- Lower skin of the starboard elevon on an unmanned aircraft. It is bonded to an upper skin, ribs and a foam core.
- Datum: the hinge axis where it leaves the elevon's inner end; distances run outboard along the axis.
- Elevon: 1,167 mm long on the axis, ends cut fore and aft. Nose 62 mm ahead of the axis; chord, square to the axis, 276 mm at the inner end, 236 mm at the outer. The axis is swept back 26°.
- A 28 mm tube lies on the axis. A bolt with an 8.5 mm head enters it from below at 30 mm.
- A fixed hinge fork, 6 mm thick and 43 mm across, grips the tube at 564 mm and reaches 5 mm behind the axis. The elevon lifts off it, moving aft and then up.
- Foam is poured in two cells, 118 to 556 mm and 572 to 1,118 mm; air must escape.
- Hinge moment up to about 15 N·m; ±25°.
- Light weight matters most behind the axis. 12 a year.

Every gram behind the hinge has to be balanced by steel in the nose, so the skin is only 1 mm thick. The foam and ribs keep it from buckling. PPSU sheet is formed over a plug and routed, which suits a thin curved skin at twelve a year.

The fork needs a way through. A notch 11 mm wide leaves 2.5 mm on each side of it and runs from the nose to 14 mm behind the axis. With its 5.2 mm corners it keeps full width to nearly 9 mm, past the fork's rear edge while the elevon is level. At 25° down the fork swings back through the skin to 12.6 mm behind the axis, where the corners leave it only about 0.3 mm. A formed and bonded skin can't be relied on to hold that, and a fork that catches on it could jam the elevon. So the notch must be made 4 mm longer, to 18 mm behind the axis; it then keeps full width to 12.8 mm. When the elevon is lifted off, the whole fork passes down through this notch.

A 12 mm hole lets the 8.5 mm bolt head and its driver reach the tube. Eight 5 mm vents, four over each foam cell, let out the air as the foam rises. They are all on the underside, where rain won't stand in them. So the elevon must lie upside down while it is foamed, with the vents on top; the foam is injected through one of them in each cell.

CAD program (FreeCAD, mm):

```python
"""Starboard lower elevon, built as the port one and mirrored.
The origin is the aircraft's: x runs to port from its middle, y aft from its nose, z up from the leading edges.
The datum on the hinge axis lies at (-1204, 1176.2, 24). s runs outboard along the wing's spar, n aft from it."""

import math
import FreeCAD as App
import Part
from FreeCAD import Vector

SKIN = 2.5
ELEVON_SKIN = 1  # on a foam core
ROOT_X, ROOT_Y, ROOT_CHORD = 700, 730, 460
TIP_X = 2600
TIP_Y = 1690
TAPER, RISE = 0.06, 0.115  # chord lost along the span; slope of the chord
FOIL_UP, FOIL_DOWN, FOIL_NOSE = 38, 20, 0.0015
SWEEP, SPAR_Y, SPAR_Z = 26, 828, 16
HINGE_N = 92
HINGE_Z = 8
HINGE_TILT = 6.7
ELEVON_X = (1204, 2253)
ELEVON_NOSE, NOSE_Z, NOSE_RUN = 30, 22, 40  # its n, the height of its seam, and the length of its round
TUBE_D = 28
TUBE_S = (620, 1786)
WING_RIBS = (304, 860, 1170, 1480)
FORK_S = WING_RIBS[2]
NOTCH = 11
NOTCH_N = (52, 106)
VENT_S, VENT_N, VENT_D = (760, 1120, 1320, 1690), (130, 200), 5  # for the foam, under the elevons
CROSS_BOLT_IN = 16
BOLT_HOLE = 12
SIN, COS = math.sin(math.radians(SWEEP)), math.cos(math.radians(SWEEP))
WING = App.Placement(Vector(ROOT_X, SPAR_Y, SPAR_Z), App.Rotation(Vector(0, 0, 1), SWEEP))
CROSS_BOLT_S = TUBE_S[0] + CROSS_BOLT_IN


def foil(u):
    """NACA four-digit thickness along the chord, about 1.03 at most, with a slight chine at the nose."""
    e = math.sqrt(FOIL_NOSE)
    root = math.sqrt(u + FOIL_NOSE) - e if u > 0 else u / (2 * e)
    return (2.969 * root / (math.sqrt(1 + FOIL_NOSE) - e) - 1.26 * u - 3.516 * u ** 2 + 2.843 * u ** 3 - 1.036 * u ** 4) / 0.925


class Surface:
    """A face of the aircraft as a height over the plan, counted outward: side 1 is the top, -1 the underside.
    chord gives leading edge and trailing edge at x. Top and underside part at z = parting."""

    def __init__(self, side, height, chord, skin=SKIN, parting=0):
        self.side, self.height, self.chord, self.skin, self.parting = side, height, chord, skin, parting

    def slope(self, x, y):
        h = self.height(x, y)
        return h, (self.height(x + 0.01, y) - h) / 0.01, (self.height(x, y + 0.01) - h) / 0.01

    def z(self, x, y, depth=0.0):
        """Where the face that lies so deep under this one is met."""
        a, b = x, y
        for _ in range(20):
            (h, p, q), was = self.slope(a, b), (a, b)
            n = math.hypot(1, p, q)
            a, b = x - depth * p / n, y - depth * q / n
            if math.dist((a, b), was) < 0.002:
                break
        return self.side * (h + p * (a - was[0]) + q * (b - was[1]) - depth / n)

    def seat(self, x, y):
        """A point on the face, and the direction that looks outward there."""
        h, p, q = self.slope(x, y)
        return Vector(x, y, self.side * h), Vector(-p, -q, self.side).normalize()

    def run(self, x, depth, count=34):
        """Points of the section at x, from the parting at the leading edge to the trailing edge."""
        front, rear = self.chord(x)
        start, behind, e = front, front + 40, math.sqrt(FOIL_NOSE)
        for _ in range(18 if depth else 0):
            y = (start + behind) / 2
            start, behind = (y, behind) if self.side * (self.z(x, y, depth) - self.parting) < 0 else (start, y)
        marks = [t + 0.18 * t * t * math.sin(math.pi * t) for t in (k / count for k in range(count + 1))]
        spots = [(e + t * (math.sqrt(1 + FOIL_NOSE) - e)) ** 2 - FOIL_NOSE for t in marks]
        return [Vector(x, y, self.z(x, y, depth)) for y in (start + (rear - start) * u for u in spots)]


def wing_chord(x):
    front, chord = ROOT_Y + (x - ROOT_X) * (TIP_Y - ROOT_Y) / (TIP_X - ROOT_X), ROOT_CHORD - TAPER * (x - ROOT_X)
    return front, front + chord


def wing_surface(side):
    def height(x, y):
        front, rear = wing_chord(x)
        return side * RISE * (y - front) + SKIN + (FOIL_UP if side > 0 else FOIL_DOWN) * (rear - front) / ROOT_CHORD * foil((y - front) / (rear - front))
    return Surface(side, height, wing_chord)


def elevon_chord(x):
    return SPAR_Y + ((x - ROOT_X) * SIN + ELEVON_NOSE) / COS, wing_chord(x)[1]


def elevon_surface(wing):
    """The wing's face, rounded off to a nose of its own."""
    def height(x, y):
        d, e = (y - elevon_chord(x)[0]) * COS / NOSE_RUN, 0.5
        full = (math.sqrt(1 - max(1 - d, 0) ** 3 + e * e) - e if d > 0 else 1.5 * d / e) / (math.sqrt(1 + e * e) - e)
        return wing.side * NOSE_Z + ELEVON_SKIN + (wing.height(x, y) - SKIN - wing.side * NOSE_Z) * full
    return Surface(wing.side, height, elevon_chord, ELEVON_SKIN, NOSE_Z)


WING_BOTTOM = wing_surface(-1)
ELEVON_BOTTOM = elevon_surface(WING_BOTTOM)
WING_STATIONS = range(ROOT_X - 80, TIP_X, 440)


def spline(points):
    curve = Part.BSplineCurve()
    curve.interpolate(Points=points, Parameters=[float(k) for k in range(len(points))])
    return curve.toShape()


def joined(*runs):
    """A closed section: a spline through each run of points, and straight lines between the runs."""
    edges = []
    for run, following in zip(runs, [*runs[1:], runs[0]]):
        edges += [spline(run)] if len(run) > 1 else []
        edges.append(Part.LineSegment(run[-1], following[0]).toShape())
    return Part.Wire(edges)


def layer(face, stations):
    """One sheet that follows a face, lofted through its sections."""
    sections = []
    for x in stations:
        foot = [Vector(x, face.chord(x)[0], face.parting)]
        sections.append(joined(face.run(x, 0), face.run(x, face.skin)[::-1], foot))
    return Part.makeLoft(sections, True, False, False, 8)


def wing_at(s, n, z=0.0):
    return WING.multVec(Vector(s, n, z))


def drill(centre, direction, diameter, reach=16):
    """A cylinder with its middle at centre."""
    return Part.makeCylinder(diameter / 2, reach, centre - direction * (reach / 2), direction)


def elevon_skin(face, notch):
    inner, outer = ELEVON_X
    skin = layer(face, WING_STATIONS)
    skin = skin.common(Part.makeBox(outer - inner, 4000, 2000, Vector(inner, 0, -1000)))
    slot = Part.makeBox(NOTCH, notch, 800, Vector(FORK_S - NOTCH / 2, 0, -400))
    slot = slot.makeFillet(5.2, [e for e in slot.Edges if e.BoundBox.ZLength > 700])
    return skin.cut(slot.transformed(WING.toMatrix()))


def make_port_lower_elevon():
    skin = elevon_skin(ELEVON_BOTTOM, NOTCH_N[1])
    for s in VENT_S:
        for n in VENT_N:
            spot = wing_at(s, n)
            centre, normal = ELEVON_BOTTOM.seat(spot.x, spot.y)
            skin = skin.cut(drill(centre, normal, VENT_D))
    # Square to the elevon's hinge
    tilt = math.radians(HINGE_TILT)
    up = WING.Rotation.multVec(Vector(0, -math.sin(tilt), math.cos(tilt)))
    cross_bolt = wing_at(CROSS_BOLT_S, HINGE_N, HINGE_Z) - up * (TUBE_D / 2)
    return skin.cut(drill(cross_bolt, up, BOLT_HOLE, 24))


result = make_port_lower_elevon().mirror(Vector(0, 0, 0), Vector(1, 0, 0))
Part.show(result)
```
